- Terminal for the customer's 400 V cable, on top of a transformer bushing outdoors.
- It mounts on a vertical copper stem, M20 x 2.5, with 69 mm of thread free above the bushing's nut. Datum: the stem's axis and tip.
- Cable side: a vertical flat pad with four 14 mm holes, 44.45 mm apart both ways, centred 53 mm above the stem's tip.
- Current: 455 A continuous.
- The cable may pull 250 N sideways in any direction at the pad. The terminal must neither turn on the stem nor work loose through daily heating.
- The next phase's terminal stands 165 mm away, in line with the pad's width; keep at least 80 mm of air between them.
- Rain and sun, air from -25 to 40 °C. Copper or aluminium cable lugs.
- Quantity: 1,800 a year.

A sideways pull would unscrew a plain threaded terminal. The 36 mm barrel is therefore slit by 3 mm, and two M10 bolts through its ears close it on the stem. This also presses the threads together for the current. The barrel is 51 mm high and holds 46 mm of thread.

At 1,800 a year the shape suits hot forging in brass. The dies part through the barrel's axis and the slit, with 2° draft. That draft would leave the pad's faces sloping, so each has at least 1 mm of stock and is milled, to a pad 76 mm square and 12 mm thick. Holes, thread and slit are cut afterwards, and tin protects the contact faces.

The weakest place is the bridge from barrel to pad, about 34 mm wide and 9 mm high. A pull of 250 N × 53 mm gives 29 MPa there, and 455 A gives 1.5 A/mm². Neighbouring pads stay 165 − 76 = 89 mm apart.

The part in CadQuery (millimetres):

```python
"""Flag. Screws onto the stem; two bolts draw the slit barrel shut.

The origin lies on the stem's axis at the barrel's foot, 46 mm below the stem's tip; z points up.
"""

from math import hypot, radians, sqrt, tan
import cadquery as cq

LV_STEM = 20
BARREL_D = 36
BARREL_H = 51
EAR_L = 37
EAR_W = 22
FLAG_SLIT = 3
FLAG_BOLT_X, FLAG_BOLT_Z, FLAG_BOLT_HOLE = -26, (12, 39), 11
FLAG_DRAFT, FLAG_STOCK, FLAG_FILLET, BRIDGE_H = 2, 1, 2, 9
PAD, PAD_T, PAD_X, PAD_Z, PAD_NECK = 76, 12, 14, 61, 40
PAD_HOLE, PAD_PITCH = 14.25, 44.45  # NEMA four-hole pad
SIDES = (-1, 1)


def mirrored(half):
    """The corners of an outline that is symmetric about u = 0."""
    return half + [(-u, v) for u, v in half[::-1] if u]


PAD_HOLES = [(a * PAD_PITCH / 2, PAD_Z + (PAD + b * PAD_PITCH) / 2) for a in SIDES for b in SIDES]


def flag_forging():
    """Parted at y = 0, with stock on both faces of the pad."""
    slope, r, neck, half, bridge = tan(radians(FLAG_DRAFT)), BARREL_D / 2, PAD_NECK / 2, PAD / 2, BARREL_H - BRIDGE_H
    back, front = PAD_X - FLAG_STOCK, PAD_X + PAD_T + FLAG_STOCK

    shape = [(0, bridge), (neck, bridge + slope * neck), (neck, PAD_Z), (half, PAD_Z + slope * (half - neck)),
             (half, PAD_Z + PAD - slope * half), (0, PAD_Z + PAD)]
    draft = [(back - slope * half, 0), (back, half), (front, half),
             (front + slope * half, 0), (front, -half), (back, -half)]
    pad = (
        cq.Workplane("YZ").polyline(mirrored(shape)).close().extrude(2 * front)
        .edges("|X").filter(lambda e: e.Center().z < BARREL_H and abs(e.Center().y) > neck - 0.1).fillet(1)
        .edges("|X").filter(lambda e: abs(e.Center().z - PAD_Z) < 0.05).fillet(3)
        .edges("|X").filter(lambda e: abs(e.Center().y) > half - 0.1).fillet(2)
        .intersect(cq.Workplane("XY").polyline(draft).close().extrude(PAD_Z + PAD))
    )

    ear_x, root_x = slope * EAR_W / 2 - EAR_L, -sqrt(r**2 - (EAR_W / 2) ** 2)
    barrel = (
        cq.Workplane("XY")
        .moveTo(root_x, EAR_W / 2)
        .lineTo(ear_x, EAR_W / 2)
        .lineTo(-EAR_L, 0)
        .lineTo(ear_x, -EAR_W / 2)
        .lineTo(root_x, -EAR_W / 2)
        .threePointArc((r, 0), (root_x, EAR_W / 2))
        .close()
        .extrude(BARREL_H)
        .edges("|Z").filter(lambda e: abs(e.Center().x - root_x) < 0.1).fillet(3)
        .edges("|Z").filter(lambda e: e.Center().x < -r - 5 and abs(e.Center().y) > 1
                            and abs(e.Center().x - ear_x) < 0.1).fillet(1)
    )
    web = [(0, bridge), (r - 1, bridge + slope * (r - 1)), (r - 1, BARREL_H)]
    ends = [(0, 0), (neck, slope * neck), (neck, BARREL_H - slope * neck), (0, BARREL_H)]
    part = (
        barrel
        .union(cq.Workplane("YZ").polyline(mirrored(web)).close().extrude(PAD_X))
        .intersect(cq.Workplane("YZ").polyline(mirrored(ends)).close().extrude(EAR_L, both=True))
        .union(pad)
    )

    def in_corner(edge, z, reach):
        p = edge.positionAt(0.5)
        return abs(p.z - z) <= 1 and r / 2 <= p.x <= reach and hypot(p.x, p.y) < r + 0.1

    for z, reach in ((bridge, r + 0.001), (BARREL_H, PAD_X)):  # under and over the bridge
        part = part.edges().filter(lambda e: in_corner(e, z, reach)).fillet(FLAG_FILLET)
    return part


result = (
    flag_forging()
    .cut(cq.Workplane("XY", origin=(PAD_X + PAD_T, 0, 0))
         .box(PAD_T, PAD, PAD_Z + PAD, centered=(False, True, False)))
    .cut(cq.Workplane("XY", origin=(PAD_X - PAD_T, 0, PAD_Z - 3))
         .box(PAD_T, PAD, PAD + 3, centered=(False, True, False)))
    .cut(cq.Workplane("YZ").pushPoints(PAD_HOLES).circle(PAD_HOLE / 2).extrude(PAD_X + 2 * PAD_T))
    .cut(cq.Workplane("XY").circle(LV_STEM / 2).extrude(PAD_Z))
    .cut(cq.Workplane("XZ").pushPoints([(FLAG_BOLT_X, z) for z in FLAG_BOLT_Z])
         .circle(FLAG_BOLT_HOLE / 2).extrude(EAR_W, both=True))
    .cut(cq.Workplane("XY", origin=(-EAR_L, 0, 0))
         .box(EAR_L, FLAG_SLIT, BARREL_H, centered=(False, True, False)))
)
```
